Background: the driven joints of a robot hand each turn on a hardened 3 mm pin through the two cheeks of an aluminium bracket. One bush sits in each cheek. Distances are from the joint's middle, along the pin.

- Cheek: from 4.0 to 6.4 mm, with a 4.0 mm bore.
- Gear wheel between the cheeks: 4.2 mm wide, its 3.02 mm bore chamfered 0.3 mm at both ends. It must stay central with about 0.05 mm of play a side.
- Fork outside the cheeks, screwed to the wheel: its inner faces are at 6.95 mm, except one in the thumb's bend joint, which is at 8.2 mm. It needs the same play and must not rub on the bracket.
- On the cheek's outer face lies a pin head, 4.3 mm across, centred 4.6 mm from the joint's axis.
- Load: up to 800 N on one bush, at rest; slow swinging through 100° otherwise.
- Greased for life, open to some dust.
- 24,000 a year.

One small part can do three jobs here: carry the pin, centre the wheel and centre the fork. I turn it from phosphor bronze, which runs well on a hardened pin.

The body is 4.25 mm long from the cheek's outer face, so it passes through the cheek and ends 2.15 mm from the middle, 0.05 mm short of the wheel. The wheel's face starts at 3.62 mm across, so the outer chamfer at this end is only 0.05 mm: the bush's end face is 3.88 mm across, and the two meet on a ring 0.13 mm wide. A chamfer of 0.15 mm, as in the bore, would leave a ring of 0.03 mm, which the tolerance of a chamfer can take away. The flange is 0.5 mm thick and stops 0.05 mm short of the fork. In the thumb's bend joint one flange has no face to meet, and the wheel alone stops the fork that way. The flange is only 4.6 mm across, because the pin head beside it leaves no more; 0.15 mm stays free.

The bore is 3.03 mm. Over 4.6 mm of bearing length, 800 N gives 800/(3.03 × 4.6) = 57 MPa, fair for a load at rest.

A press fit would close the bore. The body is therefore 3.98 mm and is bonded into its 4.0 mm seat, and cures before the pin goes in.

The model, in OpenSCAD:

```openscad
// Knuckle bush. Origin on the pin's axis at the cheek's outer face, 6.4 mm from the joint's middle; z runs toward the middle.

$fn = 96;

BOND = 0.02;  // play of a seat that is set in retaining compound
WHEEL_W = 4.2;
PIN_D = 3;
PIN_PLAY = 0.03;
BUSH_SEAT = 4;
BUSH_BEVEL = 0.15;  // in the bore
END_BEVEL = 0.05;  // outside; small, so that the end face meets the wheel beyond the chamfer of its bore
KNUCKLE_FLANGE = [4.6, 0.5];  // the bushes of a drive centre the wheel by their ends, and the fork by their flanges
SIDE_PLAY = 0.05;
CHEEK_OUT = 6.4;
KNUCKLE_BUSH_L = CHEEK_OUT - WHEEL_W / 2 - SIDE_PLAY;

module flanged_bush(length, flange, thick) {
    inside = (PIN_D + PIN_PLAY) / 2;
    seat = (BUSH_SEAT - BOND) / 2;
    rotate_extrude()
        polygon([
            [inside + BUSH_BEVEL, length],
            [inside, length - BUSH_BEVEL],
            [inside, -thick],
            [flange / 2, -thick],
            [flange / 2, 0],
            [seat, 0],
            [seat, length - END_BEVEL],
            [seat - END_BEVEL, length]
        ]);
}

flanged_bush(KNUCKLE_BUSH_L, KNUCKLE_FLANGE[0], KNUCKLE_FLANGE[1]);
```
